- Moving iron of an AC relay; swings 3.1° to the pole and carries the contacts' holder on its front.
- Datum: hinge line on the centreline, armature closed and upright.
- Hinge: a steel edge 18.4 mm wide, between two prongs that reach 2 mm forwards, 9.2 to 11.2 mm each side, 2 mm thick, tops level with the hinge.
- Pole: 9 high, 6 wide, centred 16.9 below; peak flux 5.5e-5 Wb, to be kept near 1.5 T.
- Return spring: 4.2 N rearwards, 4.3 above the hinge; hook of 0.5 mm wire.
- Holder: 2 mm studs 7.9 each side, 9.9 below; its necks cross the hinge 2.7 to 5.1 each side, from 0.8 up.
- Live brackets: tops 22.9 below, from 7.8 each side outwards, upper corners rounded to 2 mm radius, about 2.5 in front. Keep 3 mm of air.
- 500,000 a year.

The flux sets the thickness. Between the prongs only 18 mm of width is left, so 36 mm² takes 2 mm of iron. Below them the plate widens to 22.4 mm, which keeps 36 mm² beside the two stud holes as well.

Beyond the pole's upper edge the flux falls off, and there I cut the corners at 45 degrees. Square ones would hang 1.2 mm above the live brackets; cut, they are about 3.7 mm away.

Notches fit round the prongs with 0.2 mm of play a side. The ears above them overlap the prongs by 1.2 mm, so the plate cannot drop off its edge. Valleys beside the tail let the holder's necks through, and the tail narrows to 2.4 mm where the spring hooks on.

All this is a flat outline, so it is one blank of DC01 steel with no bends. The nickel is only 6 µm thick, because any gap at the pole weakens the hold.

CAD program (CadQuery, mm):

```python
"""Armature."""

import cadquery as cq

PLAY = 0.2  # between pieces that only locate each other
YOKE_T = 2
PRONG_W = 2
HINGE_Y = 11.2  # half width of the armature and over the yoke's prongs: as far as the pole's middle, the iron keeps the core's section
SPRING_UP = 4.3  # the spring pulls with 4.2 N; pull-in is set by bending its anchor
ARMATURE_T = 2
TIP_Y, TIP_Z = 5, -21.7  # the armature's lower corners are cut off at 45 degrees, clear of the make brackets
SHOULDER_Y, SHOULDER_Z, VALLEY_Y, VALLEY_Z, NECK_Y, TAIL_Z = 10.4, 2.5, (2.3, 5.4), 0.6, 1.2, 7.3
STUD_D = 2
STUDS = [(7.9, -9.9), (-7.9, -9.9)]


def both(half):
    """Corners on the +u side, then their mirror images."""
    return half + [(-u, *rest) for u, *rest in half[::-1] if u]


notch, low = HINGE_Y - PRONG_W - PLAY, -YOKE_T - 0.3
flank = [(TIP_Y, TIP_Z, 2.5), (HINGE_Y, TIP_Z + HINGE_Y - TIP_Y, 2.5), (HINGE_Y, low, 0.5), (notch, low, 0), (notch, 0, 0)]
ear = [(SHOULDER_Y, 0, 0.5), (SHOULDER_Y, SHOULDER_Z, 0.8), (VALLEY_Y[1], SHOULDER_Z, 0.8), (VALLEY_Y[1], VALLEY_Z, 0.3), (VALLEY_Y[0], VALLEY_Z, 0.3)]
tail = [(VALLEY_Y[0], SPRING_UP - 1.3, 0.5), (NECK_Y, SPRING_UP - 0.7, 0.4), (NECK_Y, SPRING_UP + 0.4, 0.4), (NECK_Y + 0.9, SPRING_UP + 0.9, 0.4), (NECK_Y + 0.9, TAIL_Z, 1.8)]
corners = both(flank + ear + tail)

armature = (
    cq.Workplane("YZ")
    .polyline([(y, z) for y, z, radius in corners])
    .close()
    .pushPoints(STUDS)
    .circle((STUD_D + 0.1) / 2)
    .extrude(-ARMATURE_T)
)
for y, z, radius in corners:
    if radius:
        corner = cq.selectors.NearestToPointSelector((-ARMATURE_T / 2, y, z))
        armature = armature.edges(corner).fillet(radius)

result = armature
```
